Power leads leave a square carbon tube at its sawn end, right beside two screw points. Something must protect them.

- Datum: the sawn end, on the tube's centre line; X into the tube, Z up.
- Tube: 18 × 18 mm inside, walls 1 mm.
- Two pointed 2.2 × 6.5 mm tapping screws come through the tube's walls at X 30. The upper tip stops at Z 7, the lower at Z -6.
- The lower screw should also hold this piece in place.
- Leads: a twisted bundle about 8 mm across, passing along the middle.
- Motor vibration, damp air.
- 1,200 a year.

Carbon edges and screw points both cut silicone insulation, so one sleeve deals with both. It is a square tube, 17.7 mm outside with 3 mm corners, and slides into the 18 mm bore with 0.15 mm a side. The wall is 1 mm.

At X 30 a small boss stands inward from the top and bottom walls, the upper one to 5.65 mm from the centre, the lower one to 4.65 mm. Both screw tips end inside these bosses. Between them 10.3 mm stays open for the 8 mm bundle.

The lower boss is the longer by 1 mm because its screw reaches further in. A 6.5 mm tapping screw may be 0.8 mm over length, and the hole runs right through. A boss that ended at 5.65 mm would cover the lower tip by only 0.35 mm at nominal length, and the longest screw's point would stand 0.45 mm out toward the leads. At 4.65 mm the boss covers the longest screw by 0.55 mm.

The lower boss has a 1.7 mm pilot, so that screw cuts a thread and holds the liner. The upper hole is 2.4 mm and lets its screw pass freely. The liner is 34 mm long, just enough to carry the bosses. A 0.4 mm chamfer on the leading end helps it in.

A mould could form the inward bosses with two cores that meet at X 30 and draw out of opposite ends, but that is a costly tool for 1,200 a year. Nylon powder printing makes them without a tool.

The part in CadQuery (millimetres):

```python
"""Boom liner. Lines the boom's sawn end and buries the tips of the pod's screws, clear of the leads."""

import cadquery as cq

BOOM = 20
BOOM_WALL = 1
POD_SOCKET = 93
POD_PIN_X = 123
GUARD_WALL = 1
GUARD_PLAY = 0.3
TAP_PILOT = 1.7

size, screw_x = BOOM - 2 * BOOM_WALL - GUARD_PLAY, POD_PIN_X - POD_SOCKET
bore = (
    cq.Workplane("YZ")
    .rect(size - 2 * GUARD_WALL, size - 2 * GUARD_WALL)
    .extrude(screw_x + 4)
    .edges("|X")
    .fillet(2)
)
liner = (
    cq.Workplane("YZ")
    .rect(size, size)
    .extrude(screw_x + 4)
    .edges("|X")
    .fillet(3)
    .faces(">X")
    .edges()
    .chamfer(0.4)
    .cut(bore)
)

upper_boss = cq.Workplane("XY", origin=(screw_x, 0, size / 2 - 3.2)).circle(2.6).extrude(2.8)
# the lower boss is longer, to cover the longest screw's point
lower_boss = cq.Workplane("XY", origin=(screw_x, 0, 0.4 - size / 2)).circle(2.6).extrude(3.8)
liner = liner.union(upper_boss).union(lower_boss)

screws = cq.Workplane("XY", origin=(screw_x, 0, 0))
liner = liner.cut(screws.circle(TAP_PILOT / 2).extrude(-BOOM))
# the upper screw ends just past the boom's wall
liner = liner.cut(screws.circle(1.2).extrude(BOOM))

result = liner
```
